The skeleton of a 69 g indoor quadcopter carries every other piece. Floor z = 0, nose toward −y, millimetres.

- Motors: 8.5 × 20 cans, tops at z = 24.8, at (±37.5, ±32); two 0.8 leads each. Rubber feet plug in below, 9.3 across with a 9.9 ring.
- Propellers: 45.8 across, tips near z = 29, guarded sideways; 0.28 N each.
- Flight board: 1.4 screws at (±7.3, ±8.3), seats z = 24.1.
- Canopy: 3.1 bosses at (±13.1, ±10.3) end at z = 19.3; screw heads at 17.7.
- Belly: screws at (±12.9, ±15.2), seats z = 10.6.
- Downward sensor: screws at (±5.3, −22.4), seat z = 15.8.
- Camera's pad bears at y = −23.8, z = 19 to 26.
- Cell: 20 wide, long edges rounded 3, top z = 17.9, swells 1; plugs at z = 20, y = 19.5–25.4.
- Through the deck: 0.6 radio aerial at (−8.3, −20.3); downward sensor's lead at (0, −21); the cell's thermistor film, x = −6.3 to 5, 3.6 wide about y = 0.
- 1 m falls; 50,000 a year.

Flight loads are small: 0.28 N × 24 mm / 3.4 mm³, where the arm's channel ends, gives 2.0 MPa. Falls decide, so I choose tough PP, injection moulded in one piece. The mould needs no slides, but the pods' cores must first rise 11 mm with the frame: only then are the tapered pods free enough of the cavity to spread the 0.2 mm that their beads need to strip.

Each ring is 52 mm outside and clears the blade tips by about 1.3 mm. An arm and two thinner struts, 120° apart, tie it to its motor pod. The arm points 37° inward to the deck and has a 1.0 × 2.2 mm channel underneath for the leads.

The pod's bore must taper to leave the core, so three straight ribs, 8.3 mm across, grip the can. Two slits let the pod give, and one passes the leads. A 7.2 mm lip stops the can, and a bead in the mouth holds the foot's ring.

The deck is 1.1 mm thick with its underside at z = 18.9, which leaves the cell its 1 mm. Rails below it stand 0.4 mm outside the cell's width on each side. They end at z = 16.5, beside its rounded edges, so they guide it with 0.9 mm a side.

CAD program (build123d, mm):

```python
"""Frame."""

import functools
import math
from build123d import *

DRAFT = 0.7
CORNERS = {"front left": (1, -1), "front right": (-1, -1), "rear right": (-1, 1), "rear left": (1, 1)}
ROTOR_X, ROTOR_Y = 37.5, 32
SPIN = {"front left": 1, "front right": -1, "rear right": 1, "rear left": -1}  # 1: anticlockwise from above; the rear right takes the hand of its diagonal, or the craft would spin
CLOCKWISE, ANTICLOCKWISE = ([corner for corner in CORNERS if SPIN[corner] == way] for way in (-1, 1))
MOTOR_D = 8.5
MOTOR_TOP = 24.8
PIP_D, PIP_H, PIP_R = 1.0, 0.4, 12  # pips under the anticlockwise blades and under their ducts' struts tell the hands apart
RING_R, RING_TOP, RING_LOW = 26, 31, 23
RING_LIP, RING_MOUTH_R = 30.4, 24.9  # level of the widest line; radius where the bell mouth ends
RING_THROAT_R, RING_THROAT, RING_FOOT_R, RING_WALL = 23.85, 24.1, 25.05, 1.0
RING_SEAM_W, RING_SEAM_H = 0.3, 0.1  # the line inside each ring, over its arm
POD_D, POD_TOP, POD_LOW, POD_LIP_D = 11.3, 25.5, 2.8, 7.2
POD_DRAFT = 1.05  # the pods taper to leave the mould
POD_BORE = MOTOR_D - 0.08  # press seat of the 8.5 mm can
GRIP_RIB_W, GRIP_RIB_LOW, GRIP_BORE = 0.4, 14.5, MOTOR_D - 0.2  # three straight crush ribs grip the can in the drafted bore
BEAD, BEAD_H = 0.2, 0.9  # in the pod's mouth: it strips off the core, and the foot's ring snaps behind it
SLIT_W, SLIT_TOP, SLIT_ANGLE = 2.2, 13.5, 206
ARM_ANGLE, ARM_W, ARM_LOW, ARM_END, ARM_DRAFT = 37, 2.7, 16.5, 33, 2
GROOVE_W, GROOVE_H, GROOVE_END = 1.0, 2.2, 24  # lead channel under each arm
ROOT_IN, ROOT_OUT, ROOT_TOP = 23.6, 27.3, 25  # the block that carries a ring on its arm
ROOT_W, ROOT_END = 3.8, 31  # from the ring to the deck the arm is wider
STRUT_W, STRUT_H, STRUT_END_H, STRUT_PITCH = 2.0, 3.2, 2.2, 120
STRUT_BLEND = [(0, 3.8), (0.7, 2.8), (1.5, 2.2), (2.6, STRUT_W)]  # into pod and ring: distance from the strut's end, width
DECK_TOP, DECK_T, DECK_X, DECK_Y = 20, 1.1, 11.3, 18
RAIL_T = 0.9
LUG_D, LUG_LOW, LUG_SEAT = 4.8, 17.7, 19.3  # the lugs that carry the canopy's bosses
DECK_WINDOWS = [(0, 0, 16, 8), (0, 10.5, 8.6, 9), (0, -10.5, 8.6, 9), (0, -19.7, 7.2, 5.4)]  # x, y, width, length
TONGUE_W, BACKSTOP_W, BACKSTOP_T, BACKSTOP_TOP = 14.6, 8, 1.2, 27.6
BACKSTOP_RAMP = (0.7, 1.6)  # leads the camera's pad in as the canopy comes down
SHELF_W, SHELF_END, SHELF_STOP_H = 13, 25.5, 2.5  # the cell's mated plugs lie on it, across the tail
AERIAL_EYE, EYE_D, EYE_HOLE = (-8.3, -20.3), 3.2, 1.2
LONG_SCREW = 6
PILOT_D, CLEAR_D, BOSS_D, TIP_ROOM = 1.0, 1.6, 3.1, 0.6
LEAD_IN, SEAT_PLAY, SEAT_DRAFT = 0.25, 0.12, 10  # chamfer of a pilot hole; a boss's end stands in a flared seat of the other piece
BOARD_SCREW, CANOPY_SCREW, BELLY_SCREW = (7.3, 8.3), (13.1, 10.3), (12.9, 15.2)
LOBE_SEAT = 9.4
LOBE_TOP = 10.6
CELL_W = 20
CELL_PLAY = 0.4
BAY_X = CELL_W / 2 + CELL_PLAY
PAD_FITTED = 1.4
BOARD_Z = 25
BOARD_T = 0.8
SLEEVE_L = 2
SLEEVE_FLANGE_T = 0.3
BT_2 = (5.9, 1.35, 6.25, 3.6, 4.8, 4.5)  # BT2.0 cell connector, 9 A steady
CELL_SOCKET_AT = (-4.9, 22.45)
CAMERA_BACK = -25.2
MODULE_T = 0.8
FLOW_Z = 15
FLOW_SCREW = (5.3, -22.4)
DECK_LOW = DECK_TOP - DECK_T
SLEEVE_TOP = BOARD_Z + (BOARD_T + SLEEVE_L) / 2
POST_TOP = SLEEVE_TOP - SLEEVE_L - SLEEVE_FLANGE_T
BACKSTOP_Y = CAMERA_BACK + PAD_FITTED
FLOW_SCREWS = [(side * FLOW_SCREW[0], FLOW_SCREW[1]) for side in (1, -1)]


def tan(angle):
    return math.tan(math.radians(angle))


def four(x, y):
    return [(sx * x, sy * y) for sx, sy in CORNERS.values()]


def duct_place(corner, angle=ARM_ANGLE):
    """On a rotor's axis, with x toward the body: along its arm, or at another angle."""
    sx, sy = CORNERS[corner]
    return Location((sx * ROTOR_X, sy * ROTOR_Y, 0), math.degrees(math.atan2(-sy * tan(angle), -sx)))


def pegs(places, root, tip, d, draft=DRAFT):
    """Bosses or cored holes from level root to level tip, d across at the tip."""
    with BuildPart() as peg:
        with BuildSketch(Plane.XY.offset(root)):
            with Locations(*places):
                Circle(d / 2 + abs(tip - root) * tan(draft))
        extrude(amount=tip - root, taper=draft)
    return peg.part


def pilots(places, mouth, floor):
    """Pilot holes for the thread-forming screws, each with its lead-in."""
    return pegs(places, mouth, floor, PILOT_D) + pegs(places, mouth, mouth + math.copysign(LEAD_IN, floor - mouth), PILOT_D, 45)


def seats(places, mouth, floor):
    """Each takes the end of a boss and centres it."""
    return pegs(places, mouth, floor, BOSS_D + SEAT_PLAY, SEAT_DRAFT)


def rib(x, y, width, length, root, tip, draft=DRAFT, angle=0):
    """A rib or notch from level root to level tip, width by length at the tip."""
    with BuildPart() as block:
        for z in (root, tip):
            with BuildSketch(Plane.XY.offset(z)):
                with Locations((x, y)):
                    grow = 2 * abs(tip - z) * tan(draft)
                    Rectangle(width + grow, length + grow, rotation=angle)
        loft(ruled=True)
    return block.part


def arm_wedge(start, end, low, top, width=ARM_W):
    """The arm's drafted width along x, from start to end."""
    with BuildPart() as wedge:
        with BuildSketch(Plane.YZ.offset(start)):
            half = [width / 2 + (z - DECK_TOP) * tan(ARM_DRAFT) for z in (low, top)]
            Polygon((-half[0], low), (half[0], low), (half[1], top), (-half[1], top), align=None)
        extrude(amount=end - start)
    return wedge.part


def strut_top(r):
    return DECK_TOP + (r - POD_D / 2) * (RING_THROAT + 0.1 - DECK_TOP) / (RING_THROAT_R - POD_D / 2)


def strut_depth(r):
    return STRUT_H + (STRUT_END_H - STRUT_H) * (r - POD_D / 2) / (RING_THROAT_R - POD_D / 2)


def strut():
    start, end = POD_D / 2 - 0.6, RING_FOOT_R - 0.6
    with BuildPart() as bar:
        for r, width in [(start + run, width) for run, width in STRUT_BLEND] + [(end - run, width) for run, width in STRUT_BLEND[::-1]]:
            with BuildSketch(Plane.YZ.offset(r)):
                top, high = strut_top(r), strut_depth(r)
                under = width / 2 - high * tan(ARM_DRAFT)
                Polygon((-under, top - high), (under, top - high), (width / 2, top), (-width / 2, top), align=None)
        loft(ruled=True)
    return bar.part


def arm():
    rib_r = RING_R + 0.05
    with BuildPart() as beam:
        with BuildSketch(Plane.XZ):
            Polygon((POD_D / 2 - 0.6, ARM_LOW), (ARM_END, ARM_LOW), (ARM_END, DECK_TOP), (ROOT_OUT + 0.1, DECK_TOP), (ROOT_OUT, ROOT_TOP),
                    (rib_r + 0.08, ROOT_TOP), (rib_r, RING_LIP), (RING_R - 0.5, RING_LIP), (RING_FOOT_R - 0.4, ROOT_TOP), (RING_FOOT_R - 0.4, RING_THROAT + 0.3),
                    (ROOT_IN + 0.1, RING_THROAT + 0.3), (ROOT_IN, DECK_TOP), (POD_D / 2 - 0.6, DECK_TOP), align=None)
        extrude(amount=ARM_W, both=True)
        add(arm_wedge(0, ARM_END, ARM_LOW, RING_TOP) + arm_wedge(RING_FOOT_R - 0.5, ROOT_END, ARM_LOW, RING_TOP, ROOT_W), mode=Mode.INTERSECT)
    return beam.part


def duct():
    """Ring, pod, arm and two struts, about the rotor's axis."""
    pod_r, bore_r = POD_D / 2, POD_BORE / 2
    mouth_r = bore_r + (MOTOR_TOP - POD_LOW) * tan(POD_DRAFT)
    with BuildPart() as unit:
        with BuildSketch(Plane.XZ):
            with BuildLine():
                mouth = (RING_MOUTH_R, RING_LIP + 0.2)
                Polyline((RING_FOOT_R, RING_LOW), (RING_FOOT_R - RING_WALL, RING_LOW), (RING_THROAT_R, RING_THROAT))
                TangentArc((RING_THROAT_R, RING_THROAT), mouth, tangent=(tan(1), 1))
                ThreePointArc(mouth, (RING_R - 0.55, RING_TOP), (RING_R, RING_LIP))
                TangentArc((RING_FOOT_R, RING_LOW), (RING_R, RING_LIP), tangent=(tan(1), 1))
            make_face()
            Polygon((mouth_r + 0.05, POD_LOW), (pod_r - (DECK_TOP - POD_LOW) * tan(POD_DRAFT), POD_LOW), (pod_r, DECK_TOP), (pod_r - 0.08, POD_TOP - 0.4),
                    (pod_r - 0.48, POD_TOP), (POD_LIP_D / 2 + 0.1, POD_TOP), (POD_LIP_D / 2, MOTOR_TOP), (bore_r, MOTOR_TOP),
                    (mouth_r, POD_LOW + BEAD_H), (mouth_r - BEAD, POD_LOW + BEAD_H / 2), align=None)
        revolve(axis=Axis.Z)
        with BuildSketch(Plane.XZ):
            with BuildLine():
                low, high = (RING_THROAT_R - RING_SEAM_H, RING_THROAT), (RING_MOUTH_R - RING_SEAM_H, mouth[1])
                TangentArc(low, high, tangent=(tan(1), 1))
                Polyline(high, (RING_R - 0.55, high[1]), (RING_FOOT_R - 0.3, low[1]), low)
            make_face()
        extrude(amount=RING_SEAM_W / 2, both=True)
        with BuildPart(mode=Mode.PRIVATE) as grip:
            with BuildSketch(Plane.XZ):
                Polygon((GRIP_BORE / 2, MOTOR_TOP), (GRIP_BORE / 2, GRIP_RIB_LOW + 1), (mouth_r + 0.1, GRIP_RIB_LOW), (mouth_r + 0.1, MOTOR_TOP), align=None)
            extrude(amount=GRIP_RIB_W / 2, both=True)
        with PolarLocations(0, 3, STRUT_PITCH / 2):
            add(grip.part)
        for angle, top in ((0, ARM_LOW), (SLIT_ANGLE, SLIT_TOP)):  # one slit takes the leads, both let the pod give
            add(rib(pod_r - 0.5, 0, 2.4, SLIT_W, POD_LOW, top).rotate(Axis.Z, angle), mode=Mode.SUBTRACT)
        add(arm())
        add(rib(GROOVE_END / 2, 0, GROOVE_END, GROOVE_W, ARM_LOW - 0.5, ARM_LOW + GROOVE_H), mode=Mode.SUBTRACT)
        with PolarLocations(0, 2, STRUT_PITCH, 2 * STRUT_PITCH):
            add(strut())
    return unit.part


@functools.cache
def make_frame():
    with BuildPart() as frame:
        add(duct().moved(duct_place("front left")))
        mirror(about=Plane.YZ)
        mirror(about=Plane.XZ)
        pips = [(PIP_R * math.cos(math.radians(STRUT_PITCH)), side * PIP_R * math.sin(math.radians(STRUT_PITCH))) for side in (1, -1)]
        with Locations(*map(duct_place, ANTICLOCKWISE)):
            add(pegs(pips, strut_top(PIP_R) - 1, strut_top(PIP_R) - strut_depth(PIP_R) - PIP_H, PIP_D))
        with BuildSketch(Plane.XY.offset(DECK_LOW)):
            RectangleRounded(2 * DECK_X, 2 * DECK_Y, 1)
            with Locations((0, (BACKSTOP_Y - 0.2) / 2)):
                RectangleRounded(TONGUE_W, 0.2 - BACKSTOP_Y, 1)
            with Locations((0, SHELF_END / 2)):
                RectangleRounded(SHELF_W, SHELF_END, 1)
            with Locations(AERIAL_EYE):
                RectangleRounded(EYE_D, EYE_D + 2, 1)
                Circle(EYE_HOLE / 2, mode=Mode.SUBTRACT)
            for x, y, width, length in DECK_WINDOWS:
                with Locations((x, y)):
                    RectangleRounded(width, length, 1.5, mode=Mode.SUBTRACT)
        extrude(amount=DECK_T)
        for side in (1, -1):  # rails tie the arms together and guide the cell
            add(rib(side * (BAY_X + RAIL_T / 2 - 0.05), 0, RAIL_T - 0.1, 2 * BELLY_SCREW[1], DECK_LOW, ARM_LOW))
        add(pegs(four(*CANOPY_SCREW), DECK_TOP, LUG_LOW, LUG_D))
        add(pegs(four(*BELLY_SCREW), DECK_TOP, LOBE_TOP, BOSS_D))
        for x, y in four(BAY_X + RAIL_T, BELLY_SCREW[1] - RAIL_T / 2):  # each rail ends in a post
            add(rib(x, y, 2 * RAIL_T, 3 * RAIL_T, DECK_LOW, ARM_LOW))
        add(pegs(four(*BOARD_SCREW), DECK_TOP, POST_TOP, BOSS_D + 0.3))
        add(pegs(FLOW_SCREWS, DECK_LOW, FLOW_Z + MODULE_T, BOSS_D))
        add(rib(0, CELL_SOCKET_AT[1] - BT_2[0] / 2 - 0.1 - RAIL_T / 2, SHELF_W - 2, RAIL_T, DECK_TOP, DECK_TOP + SHELF_STOP_H))
        add(rib(0, BACKSTOP_Y + BACKSTOP_T / 2, BACKSTOP_W, BACKSTOP_T, DECK_TOP, BACKSTOP_TOP))
        with BuildSketch(Plane.YZ):
            with Locations((BACKSTOP_Y, BACKSTOP_TOP)):
                back, down = BACKSTOP_RAMP
                Polygon((back, 0), (-back, 0), (-back, -2 * down), align=None)
        extrude(amount=BACKSTOP_W, both=True, mode=Mode.SUBTRACT)
        add(pilots(four(*BELLY_SCREW), LOBE_TOP, LOBE_SEAT + LONG_SCREW + TIP_ROOM), mode=Mode.SUBTRACT)
        add(pilots(four(*BOARD_SCREW), POST_TOP, SLEEVE_TOP - LONG_SCREW - TIP_ROOM), mode=Mode.SUBTRACT)
        add(pilots(FLOW_SCREWS, FLOW_Z + MODULE_T, DECK_TOP), mode=Mode.SUBTRACT)
        add(seats(four(*CANOPY_SCREW), DECK_TOP, LUG_SEAT), mode=Mode.SUBTRACT)
        add(pegs(four(*CANOPY_SCREW), LUG_LOW, DECK_TOP, CLEAR_D, 0), mode=Mode.SUBTRACT)
    return frame.part


result = make_frame()
```
